Two bones in the palm of a robot hand rock on spherical bearings. Design the one piece that holds such a bearing and plugs into its neighbour; it serves both places, so 40 a year.

Measure from the bearing's centre:
- The race is 7 mm across and 3 mm wide, to be held tight.
- The neighbour has a round socket, 4.5 mm in diameter, ending at 16.8 mm. The piece must neither turn in it nor pull out.
- A guide runs beside the bearing, 1.55 mm from its mid-plane and up to 7.5 mm along the piece. It should prevent roll without binding.
- In one of the two places, a fixed edge 6.2 mm along stops the rocking at 9°.

Worst case: 5 N on a fingertip, 118 mm from the free length near the socket, bending it square to the bearing's mid-plane.

A ball with a shank can be turned in one go, so the piece starts as a 9.6 mm ball on a 4.48 mm shank of 7075. Two flats, 3 mm apart, are then milled on it. They match the race's width and leave 0.05 mm to the guide.

The flats run on to 8 mm from the centre. That takes them past both the guide and the stopping edge, which therefore bear on flat metal.

The seat is bored 0.03 mm under the race for a press fit, with about 1 mm of wall at the faces, and 0.8 mm at the lead-in on one of them. A 2 mm hole crosses the shank at 13 mm for a pin that sets its angle and keeps it in. Seat and hole are made in one jig, so they stay square.

The flattened neck is the weak spot: 5 × 118 / 5.7 = 104 MPa. It would yield near 24 N on the fingertip.

The model, in build123d:

```python
"""Rod end. Along z from the middle of its eye: a turned ball and shank, with two flats and a seat for a spherical bearing."""

from collections import namedtuple
from build123d import *

M3 = 3
PRESS = 0.02
TIGHT = 0.03
LEAD = 0.3
Ball = namedtuple("Ball", "d bore width collar eye thick")
LARGE = Ball(5.8, M3, 5, 3.9, 9, 3)
RACE_D = 7
ROD_END_EYE, NECK_L, SHANK_D, SHANK_L, CROSS_PIN, CROSS_PIN_X = 9.6, 8, 4.5, 16, 2, 13  # the rod ends of the moving metacarpals: a cross pin clocks and keeps each shank


def shape(*corners, radius=0):
    """A polygon, with all its corners rounded if a radius is given."""
    area = sum(a[0] * b[1] - b[0] * a[1] for a, b in zip(corners, corners[1:] + corners[:1]))
    with BuildSketch() as outline:
        Polygon(*(corners if area > 0 else corners[::-1]), align=None)
        if radius:
            fillet(outline.vertices(), radius)
    return outline.sketch


def oblong(x0, x1, y0, y1, radius=0):
    return shape((x0, y0), (x1, y0), (x1, y1), (x0, y1), radius=radius)


def disc(radius, *centres):
    with BuildSketch() as outline:
        with Locations(*(centres or [(0, 0)])):
            Circle(radius)
    return outline.sketch


def slab(sketch, low, high, mode=Mode.ADD, on=Plane.XY):
    """Extrudes a sketch between two heights over a plane, into the piece being built."""
    extrude(on.offset(low) * sketch, amount=high - low, dir=on.z_dir, mode=mode)


def holes(d, *centres, low=-60, high=60, on=Plane.XY):
    slab(disc(d / 2, *centres), low, high, Mode.SUBTRACT, on)


def bores(d, *centres, mouth, way=1, on=Plane.XY, **ends):
    """Reamed holes, with a lead-in on the face at z = mouth, which looks up or down."""
    holes(d, *centres, on=on, **ends)
    with Locations(*[on.location * Pos(*centre, mouth) * Rot(X=90 + 90 * way) for centre in centres or [(0, 0)]]):
        Cone(d / 2 + LEAD, d / 2, LEAD, align=(Align.CENTER, Align.CENTER, Align.MIN), mode=Mode.SUBTRACT)


def turned(*profile):
    """Revolves a profile of (radius, z) about z, into the piece being built."""
    revolve(Plane.XZ * shape(*profile), Axis.Z)


r, half = (SHANK_D - PRESS) / 2, LARGE.thick / 2
with BuildPart() as end:
    Sphere(ROD_END_EYE / 2, rotation=(0, 0, 90))
    turned((0, 0), (r, 0), (r, SHANK_L - LEAD), (r - LEAD, SHANK_L), (0, SHANK_L))
    for side in (-1, 1):
        slab(oblong(-ROD_END_EYE, ROD_END_EYE, side * half, side * ROD_END_EYE), -ROD_END_EYE, NECK_L, Mode.SUBTRACT)
    bores(RACE_D - TIGHT, mouth=-half, way=-1, on=Plane.XZ)
    holes(CROSS_PIN, (0, CROSS_PIN_X), on=Plane.YZ)

result = end.part
```
